This part closes the lower end of a stabiliser's hydraulic cylinder and lets the rod out. Datum is the barrel's end face.

Inward, the barrel has a seat of 11.6 mm for 1.5 mm, an M11 × 0.5 thread to 4.4 mm, and the honed 10 mm bore from 5.7 mm. The piston must stop before it leaves that bore; it arrives with 126 N. The barrel is 14 mm outside.

Outward, the foot comes up to 15 mm from the face. The rod is 3.97 mm and runs in a bronze guide, 7.02 mm outside and 6 mm long. Seals are O-rings: 4 × 1.5 on the rod, 10 × 1 to the barrel. The guide should run in oil.

An M3 hose fitting feeds the rod side and must face the truck's middle once everything is tight. Pressure is 16 bar, 24 bar in test. We need 80 a year, two per crane, and they come apart for service.

From the face inward I turn an O-ring groove, the M11 thread and a 9.95 mm pilot that ends at 6.5 mm. The pilot enters the bore by 0.8 mm, so it centres the gland and stops the piston while still inside the bore.

Outward the body is 14 mm across, flush with the barrel, and 14.5 mm long, 0.5 mm short of the foot. Inside, a 7 mm seat takes the guide as a press fit. Beyond it is a 6.5 mm groove for the rod's seal. The seal goes in first, from the inner end, and the guide shuts it in, on the oil side. The outer lip is 4.2 mm, so the rod never touches it.

The M3 port is 3.1 mm from the face, clear of the guide. A thread stops where it likes, so the port is marked with the gland screwed home. Two 1.5 mm holes take a pin spanner. All seats are turned in 6061 in one chucking, to keep them concentric.

The part in build123d (millimetres):

```python
"""Leg gland."""

from collections import namedtuple
from math import sqrt
from build123d import *

EDGE = 0.3  # lead-in chamfer
COARSE = {2.5: 0.45, 3: 0.5, 4: 0.7}
POINT = 0.3  # height of a 118 degree drill point over its diameter
SPANNER_R, SPANNER_HOLE, SPANNER_DEPTH = 5.3, 1.5, 2  # one pin spanner turns glands and feet
LEG_BORE = 10
BORE_PLAY, METAL_GAP = 0.05, 0.2  # round a wear ring or a gland's pilot; round a piston's brass and in a gland's lip, which never touch
RING_GROOVE, RING_DEPTH = 2, 1.25  # for an O-ring of 1.5 cord
SEAL_DEPTH, SEAL_LIP = 0.8, 1.2  # under a gland's O-ring of 1 cord, and outside the rod's seal
GLAND_THREAD = 4
GLAND_SEAT_L = 1.5
GLAND_SPIGOT = 6.5  # its pilot enters the bore, and stops the piston 0.8 short of the bore's end
THREAD_OVER, SEAT_OVER = 1, 1.6  # a gland's thread and its ring's seat, over the bore
SUMP_D = 6
PORT_SPOT = 6
PORT_SINK = 0.5
GLAND_PORT = 3.1
GUIDE_WALL = 1.5
LEG_GUIDE_L = 6
LEG_D = 14
LEG_GLAND_L, LEG_ROD_D = 14.5, 4
Bore = namedtuple("Bore", "at along d depth tap tap_depth pitch ream sink", defaults=(0, 0, 0, 0, 0))
DOWN = (0, 0, -1)
LEFT = (-1, 0, 0)
RIGHT = (1, 0, 0)
SIDES = (-1, 1)


def tapped(at, along, size, tap_depth, depth=None, pitch=None):
    pitch = pitch or COARSE[size]
    return Bore(at, along, size - pitch, depth or tap_depth + 2 * pitch, size, tap_depth, pitch)


def spanner_holes(z, along):
    return [Bore((0, side * SPANNER_R, z), along, SPANNER_HOLE, SPANNER_DEPTH) for side in SIDES]


def half_section(points):
    """The face that a turned piece is revolved from, through (diameter, z). A third value is the radius of a crown from the point before."""
    edges = []
    for before, (d, z, *crown) in zip([points[-1], *points], points):
        a, b = Vector(before[0] / 2, 0, before[1]), Vector(d / 2, 0, z)
        if crown:
            rise = crown[0] - sqrt(crown[0] ** 2 - (b - a).length ** 2 / 4)
            edges.append(Edge.make_three_point_arc(a, (a + b) / 2 + Vector(0, 1).cross(b - a).normalized() * rise, b))
        elif a != b:
            edges.append(Edge.make_line(a, b))
    return Face(Wire(edges))


def solid_section(outside):
    return half_section([(0, outside[0][1]), *outside, (0, outside[-1][1])])


def round_bar(d, z0, z1, low=EDGE, high=EDGE):
    """A diameter with both ends chamfered, as (diameter, z); negative chamfers open a bore."""
    return [(d - 2 * low, z0), (d, z0 + abs(low))][not low:] + [(d, z1 - abs(high)), (d - 2 * high, z1)][:1 + bool(high)]


def drills(bores):
    """The room that drills, taps and reamers leave."""
    rooms = []
    for b in bores:
        wide, deep = (b.tap, b.tap_depth) if b.tap else (b.ream, b.depth - 0.5) if b.ream else (b.d, 0)
        mouth = [(b.sink, 0), (wide, (b.sink - wide) / 2)] if b.sink else [(wide, 0)]
        step = [(wide, deep), (b.d, deep)] if deep else []
        room = Solid.revolve(half_section([(0, 0), *mouth, *step, (b.d, b.depth), (0, b.depth + POINT * b.d)]), 360, Axis.Z)
        rooms.append(room.moved(Plane(b.at, z_dir=b.along).location))
    return rooms


def port(radius, z, inner=SUMP_D / 2):
    """An M3 oil port on the side +x, from its seat. On a gland, that side is marked with its thread screwed home."""
    return tapped((radius, 0, z), LEFT, 3, radius - inner + 1)


def ported(outside, inside, oil_port, bores=()):
    """A turned body with its bore and a spot-faced port."""
    with BuildPart() as body:
        revolve(solid_section(outside), Axis.Z)
        revolve(solid_section(inside), Axis.Z, mode=Mode.SUBTRACT)
        with BuildSketch(Plane(oil_port.at, z_dir=RIGHT)):
            Circle(PORT_SPOT / 2)
        extrude(amount=2, mode=Mode.SUBTRACT)
        add(drills([oil_port, *bores]), mode=Mode.SUBTRACT)
    return body.part


def gland_profile(d, bore, length, rod, guide_length):
    """Outside, inside, port and drilled holes; the zero is the shoulder that seats on the barrel. Seal and guide go in from the inner end."""
    lip, seat = length - SEAL_LIP, rod + 2 * GUIDE_WALL
    seal = lip - RING_GROOVE
    outside = [*round_bar(bore - BORE_PLAY, -GLAND_SPIGOT, -GLAND_THREAD, 0.2, 0),
               *round_bar(bore + THREAD_OVER, -GLAND_THREAD, -GLAND_SEAT_L, (THREAD_OVER + BORE_PLAY) / 2, 0),
               *round_bar(bore + SEAT_OVER - 2 * SEAL_DEPTH, -GLAND_SEAT_L, 0, 0, 0), *round_bar(d, 0, length, 0, 0.4)]
    inside = [*round_bar(seat + EDGE, -GLAND_SPIGOT, seal - guide_length - EDGE, -EDGE, 0), *round_bar(seat, seal - guide_length, seal, 0, 0),
              *round_bar(rod + 2 * RING_DEPTH, seal, lip, 0, 0), *round_bar(rod + METAL_GAP, lip, length, 0, -EDGE)]
    return outside, inside, port(d / 2 - PORT_SINK, GLAND_PORT, seat / 2), spanner_holes(length, DOWN)


LEG_GLAND = gland_profile(LEG_D, LEG_BORE, LEG_GLAND_L, LEG_ROD_D, LEG_GUIDE_L)

result = ported(*LEG_GLAND)
```
